- Third foot of a drone that lands vertically on grass or gravel; the other two stand further forward.
- Datum: a point on the body 238 mm above the ground. The leg leans 7° aft from there, and its foot must stand flat.
- An aluminium socket holds the top: bore 20.2 mm, from 7 to 30 mm below the datum along the leg. An M3 cross screw passes it at 20 mm.
- A bought carbon tube, 10 x 8 mm and 220 mm long, is available as a core. Its top is level with the socket's floor.
- Load at the foot: 146 N up, with 49 N sideways or aft.
- A broken leg is changed in the field.
- The pusher propeller turns behind it, so nothing may come loose.
- 0 to 40 °C, wet grass. 40 a year; no tooling money.

The leg is a strut with a shaped foot, loaded mainly in bending. At the socket's mouth the aft load gives 49 N x 0.21 m = 10 N·m, and the lean adds about 4 N·m. Nylon alone would bend more than 10 mm at the foot, so it is bonded over the carbon core. Even if the core took all 14 N·m, its stress would be 14,000 / 58 = 240 MPa, which a roll-wrapped tube stands.

The rest is sintered PA12: strut and foot in one piece, without a mould. The strut is 20 mm across in the socket and down to 60 mm below the datum, where the moment is highest, then tapers to 14 mm at the foot. The bore is 10.3 mm for the glue.

The foot is 44 x 16 mm and 4 mm thick, with rounded corners. It is set at 7° to the strut so that it lies flat, and spreads the load on soft ground.

A 3.2 mm cross hole takes the M3 screw, which keeps the leg in and lets it be changed. The core crosses this hole 13 mm below its own top, so the hole is drilled on through the core, at 3.2 mm, once the glue has set.

CAD program (build123d, mm):

```python
"""Rear leg. A tapered strut with its foot, bonded over a carbon core."""

import math
from build123d import *

BOND = 0.15
LEG_CORE = (10, 8)
LEG_AT, LEG_RAKE, LEG_TOP_D, LEG_FOOT_D, LEG_FOOT = (1068, 0, 238), 7, 20, 14, (44, 16, 4)
LEG_SEAT = 7
LEG_PIN = 20
LEG_CORE_LENGTH = 220
PIN_HOLE = 3.2  # for an M3 screw that serves as a pin
CUT = Mode.SUBTRACT


def cos(degrees):
    return math.cos(math.radians(degrees))


ALONG_Y = Rot(-90, 0, 0)


def barrel(d, start, end, mode=Mode.ADD):
    with Locations((0, 0, (start + end) / 2)):
        Cylinder(d / 2, abs(end - start), mode=mode)


def prism(sketch, start, end, mode=Mode.ADD):
    add([Solid.extrude(Pos(0, 0, start) * face, (0, 0, end - start)) for face in sketch.faces()], mode=mode)


def rounded(size, radius, grow=0.0):
    with BuildSketch() as outline:
        RectangleRounded(size[0] + 2 * grow, size[1] + 2 * grow, radius + grow)
    return outline.sketch


def turned(profile):
    """A piece revolved about z from (diameter, z) corners."""
    with BuildPart() as piece:
        with BuildSketch(Plane.XZ):
            with BuildLine():
                Polyline([(d / 2, z) for d, z in profile], close=True)
            make_face()
        revolve()
    return piece.part


length = LEG_AT[2] / cos(LEG_RAKE)
with BuildPart() as leg:
    add(turned([(0, 2 - length), (LEG_FOOT_D, 2 - length), (LEG_TOP_D, -60), (LEG_TOP_D, -LEG_SEAT - 1),
                (LEG_TOP_D - 2, -LEG_SEAT), (0, -LEG_SEAT)]))
    with Locations(Pos(0, 0, -length) * Rot(0, LEG_RAKE, 0) * Pos(4, 0, 0)):
        prism(rounded(LEG_FOOT, 7), 0, LEG_FOOT[2])
    barrel(LEG_CORE[0] + 2 * BOND, -LEG_SEAT - LEG_CORE_LENGTH, 0, CUT)
    with Locations(Pos(0, 0, -LEG_PIN) * ALONG_Y):
        barrel(PIN_HOLE, -15, 15, CUT)

result = leg.part
```
